A carer lifts this tank out of a suction unit, empties it and washes it; 2,000 a year. Datum: middle of its outside bottom, z up, hose toward −y.

1. Well: 200.2 × 122.2 at z 225, narrowing 0.6° a side to a floor at z 0 with R3 edges.
2. Hold 4.5 L below the inlet, carry 50 N of contents, and stand 8 kPa of suction.
3. Inlet: a snap-in seal needs a Ø44 bore about 8 long, face at y −65, axis z 277. A fixed socket ends at y −68.8.
4. Lid: sits over a gasket at z 310, its flange 210 × 132 (R27), 3.5 thick. Its rim, 192 × 114, dips in 7. A skirt Ø76 at x 52 reaches z 275.
5. Two clamps, 88 long, slide from −x along both flanges' long edges to x 44. Their lips hook behind rails 1.5 × 1.5.
6. A 6 × 3 magnet at (74, −23), at the very bottom, stays dry.

Suction governs. Each broad wall carries about 490 N, and a flat 3.5 mm wall would sink by more than its thickness. Two flutes in each wall, 15 mm deep, make it a row of posts. One takes 0.64 N/mm over 300 mm, or 7,200 N mm, and at about 810 mm³ halfway up, with the flute's round corners, sees some 9 MPa.

PP stands urine and washing and doesn't mind knocks. The tank is injection moulded over one core, with a slide for the inlet. Its 0.6° of draft matches the well and leaves 1 mm a side.

The inlet's boss carries the bore out to y −65. The top flange matches the lid's and has rails for the clamps' lips, with a solid stop at the far end. Thinned horns, 25 mm long, lead the clamps on against the gasket.

The flutes stay clear of the lid's skirt. The magnet sits in a pocket under a raised boss, so the waste in the tank never reaches it. Left open from below, the pocket would let in water at every washing. A PP disc, Ø9.8 × 0.9, is therefore welded in all round over the magnet, by ultrasound, which heats little but the seam. Its recess, Ø10 × 1, keeps it off the ground, so the tank stands flat. The pocket is 0.2 mm deeper than the magnet, which so can't hold the disc off its seat. The magnet lies about 1 mm up, as near the bottom as the disc allows.

The part in CadQuery (millimetres):

```python
"""Waste tank."""

from math import radians, tan
import cadquery as cq

DRAFT = 0.6  # least draft of every moulded wall
WALL = 2.5  # roof over the magnet
PORT_Z = 307
TANK = (200, 122, 22)
TANK_Z = 30
TANK_H = 310
TANK_FLANGE, TANK_WALL = (210, 132, 27), 3.5
FLUTE_X, FLUTE_W, FLUTE_DEEP, FLUTE_H = 40, 13, 15, 294  # two flutes stiffen each broad wall against the suction
RAMP_L, RAMP_W, RAMP_TIP = 25, 4.5, 1.2  # the clamps' lead-in on each flange
INLET_D, INLET_OUT = 44, 65
CLAMP_L = 88
CLAMP_T = 2.5
BEAD = 1.5
BEAD_GAP = 60
MAGNET_AT, MAGNET_D, MAGNET_T = (74, -23), 6, 3  # in the tank's bottom; it works a switch under the well, which tells that the tank is in
COVER_D, COVER_T = 10, 1  # recess for the PP disc that is welded in under the magnet


def lean(height, draft=DRAFT):
    """How far a drafted wall moves over that height."""
    return abs(height) * tan(radians(draft))


def inset(size, by):
    """A rounded rectangle (length, width, radius) drawn in by that much all round."""
    return (size[0] - 2 * by, size[1] - 2 * by, size[2] - by)


def grid(middle, pitch):
    """Four places round a middle."""
    return [(middle[0] + i * pitch[0] / 2, middle[1] + j * pitch[1] / 2) for j in (-1, 1) for i in (-1, 1)]


def to_front(x, y, z):
    """A place whose z looks to the front and whose y looks up."""
    return cq.Location((x, y, z), (90, 0, 0))


def to_floor(x, y, z):
    """A place whose z looks down."""
    return cq.Location((x, y, z), (180, 0, 0))


def Drafted(size, z0, z1, draft=DRAFT, at=(0, 0)):
    """A block of size (length, width, corner radius) at z0 that narrows by its draft toward z1."""
    plane = cq.Plane((*at, z0), (1, 0, 0), (0, 0, 1 if z1 > z0 else -1))
    section = cq.Sketch().rect(*size[:2])
    if size[2] > 0:
        section = section.vertices().fillet(size[2])
    return cq.Workplane(plane).placeSketch(section).extrude(abs(z1 - z0), taper=draft)


def Peg(d, z0, z1, draft=0):
    """A round peg of diameter d at z0 that narrows by its draft toward z1."""
    return (
        cq.Workplane("XZ")
        .polyline([(0, z0), (d / 2, z0), (d / 2 - lean(z1 - z0, draft), z1), (0, z1)])
        .close()
        .revolve(360, (0, 0, 0), (0, 1, 0))
    )


def tub(size, z0, z1, edge, draft=DRAFT, at=(0, 0)):
    """A drafted block whose edge at z1 is rounded: the outside or the inside of a vessel."""
    return Drafted(size, z0, z1, draft, at).faces(">Z" if z1 > z0 else "<Z").edges().fillet(edge)


def waste_room(by=TANK_WALL):
    """The tank's outside, or with its wall the room in it."""
    foot = TANK[1] / 2 - lean(TANK_H)
    room = tub(inset(TANK, by), TANK_H, by, 9 - by)
    for at in grid((0, 0), (2 * FLUTE_X, 2 * foot)):
        room = room.cut(tub(inset((FLUTE_W, 2 * FLUTE_DEEP, 5), -by), 0, FLUTE_H + by, 1.5 + by, at=at))
    return room


BEAD_FROM, BEAD_TO = TANK_FLANGE[2] - TANK_FLANGE[0] / 2, CLAMP_L / 2 + 2.5  # the rails on which the clamps slide


def clamp_ramps():
    """Horns that carry a flange's long edges on past its corners and thin out, and the relief over them. z runs away from the gasket."""
    edge, tip = TANK_FLANGE[1] / 2, BEAD_FROM - RAMP_L
    horns = cq.Workplane("XZ", origin=(0, edge, 0))
    for wide, rail, start in ((RAMP_W, 0, 0), (BEAD, BEAD, 0.6)):
        horns = (
            horns.polyline([(tip, 0), (BEAD_FROM, 0), (BEAD_FROM, TANK_WALL + rail), (tip, RAMP_TIP + start)])
            .close()
            .extrude(wide)
        )
    horns = horns.mirror("XZ", union=True).intersect(Drafted((*TANK_FLANGE[:2], 6), 0, TANK_WALL + BEAD))
    relief = (
        cq.Workplane("XZ", origin=(0, edge, 0))
        .polyline([(tip, RAMP_TIP), (BEAD_FROM, TANK_WALL), (tip, TANK_WALL)])
        .close()
        .extrude(RAMP_W)
        .mirror("XZ", union=True)
    )
    return horns, relief


under, edge = TANK_H - TANK_WALL, TANK_FLANGE[1] / 2 - lean(TANK_WALL)
tank = waste_room(0).union(Drafted(TANK_FLANGE, TANK_H, under))

horns, relief = clamp_ramps()
flange_top = to_floor(0, 0, TANK_H)
tank = tank.cut(relief.val().moved(flange_top)).union(horns.val().moved(flange_top))

for side in (-1, 1):
    for start, end in ((BEAD_FROM, -BEAD_GAP / 2), (BEAD_GAP / 2, BEAD_TO)):
        tank = tank.union(
            Drafted((end - start, BEAD, 0), under, under - BEAD, at=((start + end) / 2, side * (edge - BEAD / 2)))
        )
    tank = tank.union(
        Drafted(
            (BEAD_TO - CLAMP_L / 2, 6, 0),
            under,
            under - BEAD - CLAMP_T,
            at=((BEAD_TO + CLAMP_L / 2) / 2, side * (edge - 3)),
        )
    )  # the clamp's stop

inlet = to_front(0, 0, PORT_Z - TANK_Z)
tank = tank.union(Peg(INLET_D + 5, TANK[1] / 2 - 2, INLET_OUT, 1).val().moved(inlet))
tank = tank.cut(Peg(INLET_D, INLET_OUT, TANK[1] / 2 - 7, DRAFT).val().moved(inlet))
tank = tank.cut(waste_room())

# a pocket, which the disc shuts from below
roof = COVER_T + MAGNET_T + 0.2  # so the magnet can't hold the disc off its seat
magnet = (*MAGNET_AT, 0)
tank = (
    tank.union(Peg(MAGNET_D + 5, TANK_WALL, roof + WALL, 10).translate(magnet))
    .cut(Peg(MAGNET_D - 0.2, 0, roof).translate(magnet))
    .cut(Peg(COVER_D, 0, COVER_T, DRAFT).translate(magnet))
)

result = tank
```
